- Body of a strawberry picker's cutting head, carried at an arm's end. 20 a year; light; drips.
- Datum: wrist axis, mm; x to the tail, z up. A lid closes it at z = -73, with M3 screws at x = -50 and 70, y = ±19.5.
- Jaw servo 34 × 20 × 23 stands at z = -112; output at (-20.3, -2.1); four M2 threads below, (7.5 ± 14, ±7) from the output.
- Jaw plate: underside z = -93, front edge x = -83, 28 wide, M3 screws at (-44, ±9). It drops in with the fingers fitted; these leave forward at z = -88 to -82 and need 32 of width.
- Front: an 8 mm sensor at y = 0 and 5 mm lamps at y = ±13, all at z = -103.
- Circuit board: screws at (26, -10), (44, 10).
- Tail: 8 mm sockets at (y, z) = (-9, -96), (9, -105).
- Berries hang at x = -118, up to 50 across.

So many seats at different heights, at 20 a year, call for printing. Sintered PA12 needs no supports, is light, and is left white.

The box is 164 × 48 × 42 mm with 2.5 mm walls and a 3 mm floor. Its nose is at x = -86, so a 50 mm berry hangs 7 mm clear.

The mouth is 32 mm wide and open to the top. The jaw plate can therefore go in from above with its fingers already on. It lands on two 10 mm pillars and a ledge behind the nose.

The servo stands on the floor and is screwed from below; countersinks keep the M2 heads flush. Pillars and lid bosses have 4 mm holes for M3 brass inserts, because these screws are undone for service. The board, seldom removed, gets two plain bosses for tapping screws.

Short tubes behind the nose seat the lamps' flanges. The lamp and sensor holes leave 0.1 mm all round for glue. A 3 mm vent opens in one side near the tail.

CAD program (FreeCAD, mm):

```python
"""Head housing."""

import math
import FreeCAD as App
import Part
from FreeCAD import Vector

CLEAR = {2: 2.4, 2.5: 2.9, 3: 3.4, 4: 4.5, 5: 5.5}
INSERT_D, INSERT_L, INSERT_HOLE_L = 4, 4, 5.5  # brass heat-set insert M3
PILOT_HOLE = 2.3  # for tapping screws 2.9


def corners(x, y):
    return [(x, y), (-x, y), (-x, -y), (x, -y)]


def polar(radius, angle):
    return radius * math.cos(math.radians(angle)), radius * math.sin(math.radians(angle))


GLUE_LINE = 0.1
BOSS_D = 8
HEAD_NOSE, HEAD_TAIL, HEAD_TOP, HEAD_BOTTOM, HEAD_W = -86, 78, -70, -115, 48
HEAD_WALL, HEAD_FLOOR, HEAD_CORNER, LID_T = 2.5, 3, 3, 3
HOOD_H = 48
LID_SCREWS = [(x, y) for x in (-50, 70) for y in (-19.5, 19.5)]
TAIL_PLUGS, PLUG_THREAD, HEAD_VENT, HEAD_VENT_D = [(-9, -96), (9, -105)], 8, (72, -97), 3
SUNK_HEAD_D, SUNK_HEAD_H = 4.5, 1.25  # ISO 10642 M2
JAW_Z = -88
FINGER_T = 5.8
FINGER_PIVOT = (-76, 5.5)
FINGER_TAIL = (18, 10.5)
PIVOT_PLATE_W = 28
PIVOT_PLATE_T = 5
PIVOT_PLATE_SCREWS = [(-44, -9), (-44, 9)]
JAW_LINK = 39
CRANK = 3
JAW_BITE = 45
CRANK_ANGLE = 180 - JAW_BITE
JAW_SERVO = (34, 20, 23)
JAW_SERVO_NOSE = 9.5
JAW_SERVO_SCREWS = [(JAW_SERVO[0] / 2 - JAW_SERVO_NOSE + x, y) for x, y in corners(14, 7)]
TAIL_PIN = (FINGER_PIVOT[0] + FINGER_TAIL[0], FINGER_PIVOT[1] + FINGER_TAIL[1])
CRANK_PIN_X = TAIL_PIN[0] + math.sqrt(JAW_LINK**2 - TAIL_PIN[1] ** 2)
JAW_AXIS = (CRANK_PIN_X - polar(CRANK, CRANK_ANGLE)[0], -polar(CRANK, CRANK_ANGLE)[1])
NOSE_SLOT, NOSE_Z, LAMP_Y, LAMP_D, LAMP_L, FRUIT_SENSOR_D = (32, 8), -103, 13, 5, 8.6, 8  # lamps and sensor lie flush with the nose
HEAD_BOARD_X = 35
HEAD_BOARD_BOSS = 6
HEAD_BOARD_SCREWS = [(-9, -10), (9, 10)]
UP = Vector(0, 0, 1)
RIGHT = Vector(1, 0, 0)
LEFT = Vector(-1, 0, 0)
FRONT = Vector(0, -1, 0)


def places(points, z):
    return [Vector(x, y, z) for x, y in points]


def shifted(points, centre):
    return [(centre[0] + x, centre[1] + y) for x, y in points]


def cylinders(d, depth, points, out=UP):
    """Cylinders that go inward from places on a face, with out pointing out of the face."""
    return [Part.makeCylinder(d / 2, depth, point, out * -1) for point in points]


def rounded_box(length, width, height, corner, radius, axis=UP):
    """A box with its four edges along the axis rounded."""
    box = Part.makeBox(length, width, height, corner)
    edges = [e for e in box.Edges if abs(e.tangentAt(e.FirstParameter).dot(axis)) > 0.9]
    return box.makeFillet(radius, edges)


HEAD_L, LID_Z, HEAD_INSIDE = HEAD_TAIL - HEAD_NOSE, HEAD_TOP - LID_T, HEAD_BOTTOM + HEAD_FLOOR
PIVOT_PLATE_Z, NOSE_SLOT_Z = JAW_Z - PIVOT_PLATE_T, JAW_Z + (FINGER_T - NOSE_SLOT[1]) / 2

housing = rounded_box(HEAD_L, HEAD_W, LID_Z - HEAD_BOTTOM, Vector(HEAD_NOSE, -HEAD_W / 2, HEAD_BOTTOM), HEAD_CORNER)
housing = housing.makeChamfer(1, [e for e in housing.Edges if abs(e.CenterOfMass.z - HEAD_BOTTOM) < 0.001])
housing = housing.cut(
    rounded_box(
        HEAD_L - 2 * HEAD_WALL,
        HEAD_W - 2 * HEAD_WALL,
        LID_Z - HEAD_INSIDE,
        Vector(HEAD_NOSE + HEAD_WALL, -HEAD_W / 2 + HEAD_WALL, HEAD_INSIDE),
        1,
    )
)

lid_screws = places(LID_SCREWS, LID_Z)
housing = housing.fuse(cylinders(BOSS_D, INSERT_L + 1, lid_screws)).removeSplitter()
housing = housing.cut(cylinders(INSERT_D, INSERT_HOLE_L, lid_screws))

# two pillars and a ledge carry the pivot plate
plate_screws = places(PIVOT_PLATE_SCREWS, PIVOT_PLATE_Z)
housing = housing.fuse(cylinders(BOSS_D + 2, PIVOT_PLATE_Z - HEAD_INSIDE, plate_screws)).removeSplitter()
housing = housing.cut(cylinders(INSERT_D, INSERT_HOLE_L, plate_screws))

# each lamp's flange seats on a tube
lamps = [Vector(HEAD_NOSE, side * LAMP_Y, NOSE_Z) for side in (-1, 1)]
housing = housing.fuse(cylinders(BOSS_D + 1, LAMP_L - 1, lamps, LEFT)).removeSplitter()
housing = housing.cut(cylinders(LAMP_D + 2 * GLUE_LINE, LAMP_L, lamps, LEFT))

ledge = Part.makeBox(4, PIVOT_PLATE_W, 3, Vector(HEAD_NOSE + HEAD_WALL, -PIVOT_PLATE_W / 2, PIVOT_PLATE_Z - 3))
housing = housing.fuse(ledge).removeSplitter()

board_screws = places(shifted(HEAD_BOARD_SCREWS, (HEAD_BOARD_X, 0)), HEAD_INSIDE + HEAD_BOARD_BOSS)
housing = housing.fuse(cylinders(BOSS_D - 1, HEAD_BOARD_BOSS, board_screws)).removeSplitter()
housing = housing.cut(cylinders(PILOT_HOLE, HEAD_BOARD_BOSS, board_screws))

servo_screws = shifted(JAW_SERVO_SCREWS, JAW_AXIS)
housing = housing.cut(cylinders(CLEAR[2], HEAD_FLOOR, places(servo_screws, HEAD_INSIDE)))
housing = housing.cut([Part.makeCone(SUNK_HEAD_D / 2, 1, SUNK_HEAD_H, p) for p in places(servo_screws, HEAD_BOTTOM)])

# the mouth is open upward, so that the jaws drop in as one unit; hole for the fruit sensor
mouth = rounded_box(HEAD_WALL, NOSE_SLOT[0], HOOD_H, Vector(HEAD_NOSE, -NOSE_SLOT[0] / 2, NOSE_SLOT_Z), 1, RIGHT)
housing = housing.cut(mouth)
housing = housing.cut(cylinders(FRUIT_SENSOR_D + 2 * GLUE_LINE, HEAD_WALL, [Vector(HEAD_NOSE, 0, NOSE_Z)], LEFT))

tail_plugs = [Vector(HEAD_TAIL, y, z) for y, z in TAIL_PLUGS]
housing = housing.cut(cylinders(PLUG_THREAD + 2 * GLUE_LINE, HEAD_WALL, tail_plugs, RIGHT))
vent = Vector(HEAD_VENT[0], -HEAD_W / 2, HEAD_VENT[1])
housing = housing.cut(cylinders(HEAD_VENT_D, HEAD_WALL, [vent], FRONT))

result = housing.removeSplitter()
Part.show(result)
```
